Three drawers of a PCR instrument stand side by side with 0.8 mm between their moulded fronts, so each front needs a support on which it can be set 1 mm each way, sideways and in height, with the deck cover off. Measured from the front top edge of the drawer's aluminium plate, the plate has two M3 threads 10 mm behind, 64 mm apart, and the front has two bosses for 2.9 mm screws, 48 mm apart, 11 mm up and ending 4 mm ahead; the deck cover leaves 17.5 mm of height, 88 mm of width and 18 mm of depth behind the edge. A hand may press the front down with 100 N, 17 mm ahead of the edge, or the closing drawer may trap something with 60 N at the front's upper edge, 32 mm up; 3,600 are needed a year.

The front must be set in two directions, and an angle with one bend gives a face for each. The foot lies on the plate and has two slots running sideways; the upright takes the front's bosses and has two slots running up and down. Each slot is 3.2 mm wide and drawn out by 2 mm, which gives the 1 mm each way.

At 3,600 a year I cut it by laser and bend it from 2 mm galvanised steel, which needs no paint under the cover. The trapped object is the worse load: 60 N × 32 mm = 1,920 N·mm. The foot is 76 mm wide, so its section modulus is 76 × 2² / 6 = 51 mm³ and the stress at the plate's edge is about 38 MPa, which is low for mild steel.

The upright is 17 mm high and stays 0.5 mm below the deck cover. All slots keep at least 4 mm from the bend, so bending doesn't distort them.

The part in OpenSCAD (millimetres):

```openscad
// Front angle, in the instrument's coordinates: the front top edge of the drawer's plate
// lies at y = -20, z = 200, with its middle at x = 0; y points to the rear and z up.

$fn = 96;

STEEL = 2;
SET = 1;  // room to set the drawer fronts, each way
FRONT_BACK = -24;
SPREADER_TOP = 200;
SIDES = [-1, 1];
eps = 0.01;

ANGLE_SCREWS = [for (s = SIDES) [s * 32, -10, SPREADER_TOP + STEEL]];
FRONT_SCREWS = [for (s = SIDES) [s * 24, FRONT_BACK + STEEL, 211]];

// Hole that is drawn out along x by SET each way, to set what it holds.
module slot(d, depth) {
    translate([0, 0, -depth - eps])
        linear_extrude(depth + 2 * eps)
            hull()
                for (s = SIDES)
                    translate([s * SET, 0]) circle(d = d);
}

// Bent sheet: root runs along x to the outside corner, and leg rises from there along y.
module angle(width, root, leg, t) {
    r = t;
    centre = [-(r + t), r + t];
    step = 360 / $fn;
    linear_extrude(width, center = true)
        polygon(concat(
            [[-root, 0]],
            [for (a = [-90 : step : 0]) centre + (r + t) * [cos(a), sin(a)]],
            [[0, leg], [-t, leg]],
            [for (a = [0 : -step : -90]) centre + r * [cos(a), sin(a)]],
            [[-root, t]]
        ));
}

difference() {
    translate([0, FRONT_BACK, SPREADER_TOP])
        rotate([90, 0, -90])
            angle(76, 21, 17, STEEL);
    for (p = FRONT_SCREWS)
        translate(p) rotate([-90, -90, 0]) slot(3.2, STEEL);
    for (p = ANGLE_SCREWS)
        translate(p) slot(3.2, STEEL);
}
```
